This ring bolts between a robot tool holder and its tool and brings two air lines out to the sides. Datum: axis and the ring's tool face, z up. Holder above: 63 mm across, recess 31.5 H7 × 6 mm, four M6 threads on a 50 mm circle at 45°, a 6 H7 dowel hole at 90°, M4 threads at 112.5° and 292.5°, and air ports 9.7 mm across at x ±23.5, y 2 mm. The tool below expects that same recess, dowel and bolt pattern. Side fittings are G1/8 swivel elbows with 4.8 mm of thread and a 13 mm sealing ring; they reach 20.3 mm from their axis and must clear parking arms that start 18 mm above your upper face. The ring must stay on when the tool is off. Payload: 490 N sideways, 100 mm below the tool face. Air: vacuum to 6 bar. Indoors; 300 a year.

I don't want the payload in this ring's threads, so the tool's M6 screws pass through 6.6 mm holes into the holder and simply clamp it. Two M4 screws, their heads sunk 15 mm deep, hold it when the tool is off.

The side ports need a 15 mm spot face for the sealing ring. In 20 mm of height that leaves 2.5 mm above and below. With the ports at mid height, an elbow turned upward ends 10.3 mm above the ring, 7.7 mm below the arms. The elbow clears them, but its tube leaves straight up and can't bend away in that gap, so the elbows must lie level when the holder is parked.

A 4 mm way drops from each holder port into the side port, inboard of the fitting's thread. Round each mouth lies a groove for a 10 × 1.5 mm O-ring, 1.15 mm deep, for 23% squeeze.

A 31.46 mm spigot, 4 mm high, and a pressed dowel place it in the holder; the recess below repeats the pattern for the tool. The centre is open at 29 mm to save mass. It is 6061-T6, turned from bar, then drilled from both faces and both sides, and anodised.

The model, in build123d:

```python
"""Manifold."""

from math import cos, radians, sin
from build123d import *

ON_BASE = (Align.CENTER, Align.CENTER, Align.MIN)
EDGE = 0.3  # broken edges
LEAD_IN = 0.5  # mouth of the pilot recess, leading end of the spigot
OUTER_D = 63
BOLT_CIRCLE, BOLT_ANGLE = 50, 45
PILOT_D, PILOT_DEPTH = 31.5, 6  # H7
DOWEL_D, DOWEL_DEPTH = 6, 6.5  # H7
DOWEL_L, DOWEL_PRESS = 12, 0.02  # m6, tight in the manifold and a locating fit in the holder
DOWEL_ANGLE = 90
DOWEL_DRILL, REAM_RUN_OUT = 5.8, 0.6
PORT_D = 9.728
PORT_DRILL = 8.8
PORT_DEPTH, PORT_DRILL_DEPTH = 10.3, 12  # 8 of full thread and the tap's lead
CORE_D = 29
AIR_X, AIR_Y, AIR_D = 22, 2, 4
OUTLET_X = 23.5  # the holder's air ports, and the O-ring grooves that face them
MANIFOLD_H = 20
SPIGOT_H, SPIGOT_PLAY = 4, 0.04  # f7
CLEAR_D = 6.6  # the tool's four M6 screws pass through into the holder's threads and carry the payload
SCREW_CLEAR, HEAD_ROOM_D, SCREW_ANGLE = 4.5, 8, 112.5
SCREW_SEAT = 15
GLAND_OUTER_D, GLAND_W, GLAND_DEPTH = 13.2, 2, 1.15
PORT_Z = MANIFOLD_H / 2
PORT_FACE_X, PORT_FACE_D = 30.5, 15


def polar(radius, angle):
    return radius * cos(radians(angle)), radius * sin(radians(angle))


def section(*points):
    """Half section (radius, height) of a round piece."""
    with BuildSketch(Plane.XZ) as half:
        Polygon(*points, align=None)
    return half.sketch


BOLTS = [polar(BOLT_CIRCLE / 2, BOLT_ANGLE + 90 * k) for k in range(4)]
DOWEL = polar(BOLT_CIRCLE / 2, DOWEL_ANGLE)
SCREWS = [polar(BOLT_CIRCLE / 2, SCREW_ANGLE + 180 * k) for k in range(2)]
AIR_WAYS = [(side * AIR_X, AIR_Y) for side in (1, -1)]
OUTLETS = [(side * OUTLET_X, AIR_Y) for side in (1, -1)]

r, spigot, top = OUTER_D / 2, (PILOT_D - SPIGOT_PLAY) / 2, MANIFOLD_H + SPIGOT_H
with BuildPart() as ring:
    # ISO 9409-1 spigot above and recess below
    revolve(section((CORE_D / 2, PILOT_DEPTH), (PILOT_D / 2, PILOT_DEPTH), (PILOT_D / 2, LEAD_IN), (PILOT_D / 2 + LEAD_IN, 0),
                    (r - EDGE, 0), (r, EDGE), (r, MANIFOLD_H - EDGE), (r - EDGE, MANIFOLD_H), (spigot, MANIFOLD_H),
                    (spigot, top - LEAD_IN), (spigot - LEAD_IN, top), (CORE_D / 2, top)), Axis.Z)

    # Holder side: O-ring grooves, air ways, dowel
    with BuildSketch(Plane.XY.offset(MANIFOLD_H)):
        with Locations(*OUTLETS):
            Circle(GLAND_OUTER_D / 2)
            Circle(GLAND_OUTER_D / 2 - GLAND_W, mode=Mode.SUBTRACT)
    extrude(amount=-GLAND_DEPTH, mode=Mode.SUBTRACT)
    with Locations(Plane.XY.offset(MANIFOLD_H)):
        with Locations(*AIR_WAYS):
            Hole(AIR_D / 2, MANIFOLD_H - PORT_Z)
        with Locations(DOWEL):
            CounterSinkHole((DOWEL_D - DOWEL_PRESS) / 2, DOWEL_D / 2 + EDGE, DOWEL_L / 2, 90)
            Hole(DOWEL_DRILL / 2, DOWEL_L / 2 + REAM_RUN_OUT)

    # Tool side: the holder's ISO 9409-1-50-4-M6 pattern passes straight through; two sunk screws
    with Locations(*(Location((x, y, 0), (180, 0, 0)) for x, y in BOLTS)):
        CounterSinkHole(CLEAR_D / 2, CLEAR_D / 2 + EDGE, MANIFOLD_H, 90)
    with Locations(*(Location((x, y, 0), (180, 0, 0)) for x, y in SCREWS)):
        CounterBoreHole(SCREW_CLEAR / 2, HEAD_ROOM_D / 2, SCREW_SEAT, MANIFOLD_H)
    with Locations(Location((*DOWEL, 0), (180, 0, 0))):
        CounterSinkHole(DOWEL_D / 2, DOWEL_D / 2 + EDGE, DOWEL_DEPTH, 90)
        Hole(DOWEL_DRILL / 2, DOWEL_DEPTH + REAM_RUN_OUT)

    # Spot-faced G1/8 side ports
    with Locations(*(Plane((side * PORT_FACE_X, 0, PORT_Z), x_dir=(0, -1, 0), z_dir=(side, 0, 0)) for side in (1, -1))):
        Cylinder(PORT_FACE_D / 2, r - PORT_FACE_X + 1, align=ON_BASE, mode=Mode.SUBTRACT)
        Hole(PORT_D / 2, PORT_DEPTH)
        Hole(PORT_DRILL / 2, PORT_DRILL_DEPTH)

result = ring.part
```
